Turning this part, by hand or with a 27 mm spanner, tightens a cable gland on a cable of 10 to 14 mm that runs through its middle. Measured from the gland body's shoulder, a 24 × 2 mm male thread is full up to 8.5 mm, and above it stand twelve plastic fingers, 21.2 mm across outside, with their tips at 20.5 mm, round a rubber sleeve of 14.2 mm bore and 2.6 mm wall that grips the cable; the tips must be bent inward to about 15 mm across within two turns, and be released again on undoing. It works wet with oil and coolant from −25 to +100 °C, must keep its grip under a cable pull of 100 N, and is needed 100,000 times a year.

All twelve fingers have to close evenly, so the nut carries a cone inside, beyond its thread. The cone narrows from 21.4 to 15 mm and ends 20.1 mm from the open end. It meets the fingertips with about 3.5 mm left to the shoulder, so clamping takes 3.5 / 2 = 1.75 turns. By then 8.5 − 3.5 = 5 mm of full thread, 2.5 turns, already carries the load. The 15 mm mouth leaves 0.5 mm round the thickest cable.

The nut is injection moulded in PA6, which stands oil. The inside narrows steadily from thread to cone, so one unscrewing core forms both.

Outside is a hexagon for the 27 mm spanner. Two opposite flats have 13 fine grooves each, for wet fingers. Flats and grooves lean 1° toward the domed end, so that they draw along the axis. The wall outside the thread is 1.4 mm at the round neck.

The model, in CadQuery:

```python
"""Gland nut. z = 0 is its open end, which faces the gland body's shoulder.

HEX_Z, FINGER_Z and NUT_Z are heights from the face that the gland's washer seals on; there the shoulder is at HEX_Z + HEX_H.
"""

from math import cos, radians, tan
import cadquery as cq

WASHER_T = 2
WASHER_SQUEEZE = 0.3
GLAND_AF = 27
HEX_H = 5.5
NUT_CORNERS = 29.2
NUT_THREAD = 24
NUT_THREAD_L = 9.5
FINGER_D = 21.2
FINGER_L = 11
NUT_GAP, NUT_L, NUT_HEX_L, DOME_D, DOME_R, MOUTH_D = 3.5, 21.5, 14.5, 25.6, 7, 15
NUT_NECK_D, NUT_NECK_L = 26.8, 1.2
CONE_L = 3.1  # with the nut run home, the sleeve is closed to under 9
RIBS, RIB_PITCH, RIB_DEPTH = 13, 1, 0.35
DRAFT = 0.5
HEX_Z = WASHER_T - WASHER_SQUEEZE
FINGER_Z = HEX_Z + HEX_H + NUT_THREAD_L
NUT_Z = HEX_Z + HEX_H + NUT_GAP
CONE_Z = FINGER_Z + FINGER_L - NUT_Z


def turned(*corners):
    """A solid of revolution about z through corners (r, z)."""
    return cq.Workplane("XZ").polyline(corners).close().revolve(360, (0, 0, 0), (0, 1, 0))


def hexagon(height, corners, taper=0):
    """The gland's spanner flats, with blunted corners that fall away at the outer end."""
    r, edge = corners / 2, (corners - DOME_D) / 2
    flats = cq.Workplane("XY").polygon(6, GLAND_AF / cos(radians(30))).extrude(height, taper=taper)
    return flats.intersect(
        turned((0, 0), (r, 0), (r - height * tan(radians(taper)), height - edge / 3), (r - edge, height), (0, height))
    )


def nut_room():
    """Thread, then the cone that closes the fingers."""
    r, depth = FINGER_D / 2, NUT_THREAD_L + 0.5
    return turned(
        (0, 0),
        (NUT_THREAD / 2, 0),
        (NUT_THREAD / 2, depth),
        (r + 0.3, depth + 1),
        (r + 0.1, CONE_Z - 0.35),
        (MOUTH_D / 2, CONE_Z + CONE_L),
        (0, CONE_Z + CONE_L),
    )


r, mouth = DOME_D / 2, MOUTH_D / 2
dome = (
    cq.Workplane("XZ")
    .moveTo(r, NUT_HEX_L + 1)
    .radiusArc((mouth + 1.5, NUT_L), -DOME_R)
    .lineTo(0, NUT_L)
    .lineTo(0, NUT_HEX_L)
    .lineTo(r, NUT_HEX_L)
    .close()
    .revolve(360, (0, 0, 0), (0, 1, 0))
)
nut = (
    hexagon(NUT_HEX_L - NUT_NECK_L, NUT_CORNERS, 2 * DRAFT)
    .translate((0, 0, NUT_NECK_L))
    .union(cq.Workplane("XY").circle(NUT_NECK_D / 2).extrude(NUT_NECK_L))
    .union(dome)
    .cut(nut_room())
    .cut(turned((0, CONE_Z + CONE_L), (mouth, CONE_Z + CONE_L), (mouth + 0.4, NUT_L), (0, NUT_L)))
)

# grip ribs on two opposite flats
grooves = (
    cq.Workplane("XY", origin=(0, 0, NUT_NECK_L))
    .rarray(RIB_PITCH, GLAND_AF, RIBS, 2)
    .polygon(4, 2 * RIB_DEPTH)
)
for groove in grooves.vals():
    lean = -tan(radians(2 * DRAFT)) * (1 if groove.Center().y > 0 else -1)
    nut = nut.cut(cq.Workplane(obj=cq.Solid.extrudeLinear(groove, [], cq.Vector(0, lean * NUT_L, NUT_L))))

result = nut
```
